Belt pulley on a rotating ball nut; a robot uses one on its screw nut and one on its spline nut. Datum: edge of the teeth nearest the nut, z = 0; mm.

- Belt: 3 mm pitch GT, 9 wide; 48 teeth.
- Nut: end 32.5 across, its face at z −2; four M3 threads on a 25.5 circle on one nut, 25 on the other. One pulley must fit both.
- The screws of the nut's bearing stand still, no nearer than z −7.
- A 16 mm quill runs through.
- Two belt flanges, 1 thick, bore 41.1, one at each end of the teeth.
- A foam bumper, 35 × 18 × 10, is held in the pulley and turns with it; its far face is at z 13. End-of-stroke blows of 2 kN go through it into the nut.
- Torque up to 5 N m.
- 2,400 a year.

Toothed 3GT bar in 6061-T6 is sawn and turned, so no teeth need cutting. The face is 10 mm for a 9 mm belt.

One end has a 32.5 mm seat, 3 mm deep, which centres it on the nut. The four holes lie on a 25.25 mm circle and are 3.5 mm wide, so M3 screws reach both nuts' threads. Each carries 5 / (4 × 0.0126) = 99 N, which clamping friction can hold. Their heads are sunk just below the cup's floor.

The other end is that cup. The bumper presses into its first 3.5 mm, bored 34 mm. Beyond, it opens to 37.5 mm to let the foam bulge, with 2.6 mm of metal left under the grooves. A blow passes through a 5 mm floor straight onto the nut's face. The 17 mm bore clears the quill by 0.5 mm.

Steps of 41 mm take the flanges, and a thin lip is staked over each.

The model, in FreeCAD:

```python
"""Nut pulley. Its cup holds the quill's bumper, so that a blow at the stroke's end goes into the nut."""

import math
import FreeCAD as App
import Part
from FreeCAD import Vector

LEAD_IN = 0.5


def circle_of(count, d, start=0.0, x=0.0, y=0.0):
    """Places at even steps on a bolt circle."""
    turns = [math.radians(start + k * 360 / count) for k in range(count)]
    return [(x + d / 2 * math.cos(t), y + d / 2 * math.sin(t)) for t in turns]


NUT_SEAT = 32.5
SCREW_NUT = dict(length=38, proud=13, body=21, circle=25.5)
SPLINE_NUT = dict(length=46.4, proud=12, body=30, circle=25)
TOOTH = {3: dict(line=0.38, back=1.2, depth=1.14, flank=1.52, centre=0.61, tip=0.85, root=0.25), 2: dict(line=0.25, back=0.8, depth=0.75, flank=1, centre=0.4, tip=0.555, root=0.15)}
FACE_W = 10
FLANGE_T = 1
BREAK = 0.3
J3_BELT = dict(pitch=3, length=432, small=20, large=48)
NUT_STEP = 41
NUT_HUB = 38
NUT_HUB_L = 5
NUT_RECESS = 3
NUT_PULLEY_BORE = 17
LIP_D = 42.6
LIP_T = 0.6
NUT_CUP, NUT_CUP_Z, NUT_SCREW_Z, NUT_PULLEY_HOLE, NUT_PULLEY_SINK = 37.5, 3, -0.1, 3.5, 6
BUMPER_SEAT, BUMPER_SEAT_H = 34, 3.5  # at the cup's floor it grips the quill's bumper; above, the bumper has room to bulge
NUT_PULLEY_HOLES = circle_of(4, (SCREW_NUT["circle"] + SPLINE_NUT["circle"]) / 2, 45)


def chamfered(points):
    """The points of a turned contour; a third number chamfers that corner."""
    out = []
    for k, p in enumerate(points):
        if len(p) == 2:
            out.append(p)
            continue
        for q in (points[k - 1], points[(k + 1) % len(points)]):
            share = p[2] / math.dist(p[:2], q[:2])
            out.append((p[0] + (q[0] - p[0]) * share, p[1] + (q[1] - p[1]) * share))
    return out


def section(points):
    """Half the section of a round piece, as (r, z)."""
    corners = [Vector(r, 0, z) for r, z in chamfered(points)]
    return Part.Face(Part.makePolygon(corners + corners[:1]))


def pierce(shape, places, d, z0, z1):
    return shape.cut([Part.makeCylinder(d / 2, z1 - z0, Vector(x, y, z0)) for x, y in places])


def tip_radius(pitch, teeth):
    return round(pitch * teeth / (2 * math.pi) - TOOTH[pitch]["line"], 2)


def on_circle(centre, radius, toward):
    """The point of a circle that lies toward another point."""
    return centre + (toward - centre).normalize() * radius


def gt_groove(pitch, teeth):
    """The round tooth of a GT belt as a groove at +x, then the land after it: ends and middles of arcs by turns."""
    tooth = TOOTH[pitch]
    tip = tip_radius(pitch, teeth)
    flank, root = tooth["flank"], tooth["root"]
    origin = Vector(0, 0, 0)
    flank_centre = Vector(tip, -tooth["centre"], 0)
    floor_centre = Vector(tip - math.sqrt((flank - tooth["tip"]) ** 2 - tooth["centre"] ** 2), 0, 0)

    # the land's rounded edge touches the tip circle from inside and the flank from outside
    d = flank_centre.Length
    along = ((tip - root) ** 2 - (flank + root) ** 2 + d**2) / (2 * d)
    across = math.sqrt((tip - root) ** 2 - along**2)
    root_centre = Vector((tip * along + tooth["centre"] * across) / d, (tip * across - tooth["centre"] * along) / d, 0)

    floor = floor_centre - Vector(tooth["tip"], 0, 0)
    floor_end = on_circle(flank_centre, flank, floor_centre)
    flank_end = on_circle(flank_centre, flank, root_centre)
    land_start = on_circle(origin, tip, root_centre)
    flank_middle = on_circle(flank_centre, flank, (floor_end + flank_end) * 0.5)
    root_middle = on_circle(root_centre, root, (flank_end + land_start) * 0.5)

    side = [floor_end, flank_middle, flank_end, root_middle, land_start]
    other_side = [Vector(p.x, -p.y, 0) for p in reversed(side)]
    half_step = math.pi / teeth
    land_middle = Vector(tip * math.cos(half_step), tip * math.sin(half_step), 0)
    return other_side + [floor] + side + [land_middle]


def pulley_stock(pitch, teeth):
    """The section of GT pulley bar: each groove is the belt's tooth, and the lands have rounded edges."""
    groove = gt_groove(pitch, teeth)
    points = []
    for k in range(teeth):
        turn = App.Rotation(Vector(0, 0, 1), k * 360 / teeth)
        points += [turn.multVec(p) for p in groove]
    edges = [Part.Arc(points[i], points[i + 1], points[(i + 2) % len(points)]).toShape() for i in range(0, len(points), 2)]
    return Part.Face(Part.Wire(edges))


def over_teeth(belt, wheel):
    """A radius that clears the teeth."""
    return math.ceil(tip_radius(belt["pitch"], belt[wheel]))


def turned_from_stock(belt, wheel, outside, bore):
    low, high = outside[0][1], outside[-1][1]
    stock = pulley_stock(belt["pitch"], belt[wheel])
    stock.translate(Vector(0, 0, low))
    turned = section(outside + bore[::-1]).revolve(Vector(0, 0, 0), Vector(0, 0, 1), 360)
    return stock.extrude(Vector(0, 0, high - low)).common(turned)


def nut_pulley_contour(blank=False):
    """A lip is staked over each flange; on the blank it stands straight, with the same volume."""
    tip, step, hub, cup = over_teeth(J3_BELT, "large"), NUT_STEP / 2, NUT_HUB / 2, NUT_CUP / 2
    lip = step if blank else LIP_D / 2
    under, over = (FLANGE_T + LIP_T * ((LIP_D / 2) ** 2 - r**2) / (lip**2 - r**2) for r in (hub, cup))
    heads = [] if blank else [(lip, -FLANGE_T), (step, -FLANGE_T)], [] if blank else [(step, FACE_W + FLANGE_T), (lip, FACE_W + FLANGE_T)]
    outside = [(hub, -NUT_HUB_L, BREAK), (hub, -under), (lip, -under), *heads[0], (step, 0), (tip, 0), (tip, FACE_W), (step, FACE_W), *heads[1], (lip, FACE_W + over)]
    low, r, small, grip, ledge = NUT_RECESS - NUT_HUB_L, NUT_SEAT / 2, NUT_PULLEY_BORE / 2, BUMPER_SEAT / 2, NUT_CUP_Z + BUMPER_SEAT_H
    return outside, [(r, -NUT_HUB_L, LEAD_IN), (r, low), (small, low), (small, NUT_CUP_Z), (grip, NUT_CUP_Z), (grip, ledge), (cup, ledge + cup - grip), (cup, FACE_W + over)]


blank = False

pulley = turned_from_stock(J3_BELT, "large", *nut_pulley_contour(blank))
pulley = pierce(pulley, NUT_PULLEY_HOLES, NUT_PULLEY_HOLE, -NUT_HUB_L, NUT_SCREW_Z)
pulley = pierce(pulley, NUT_PULLEY_HOLES, NUT_PULLEY_SINK, NUT_SCREW_Z, NUT_CUP_Z)

result = pulley
Part.show(result)
```
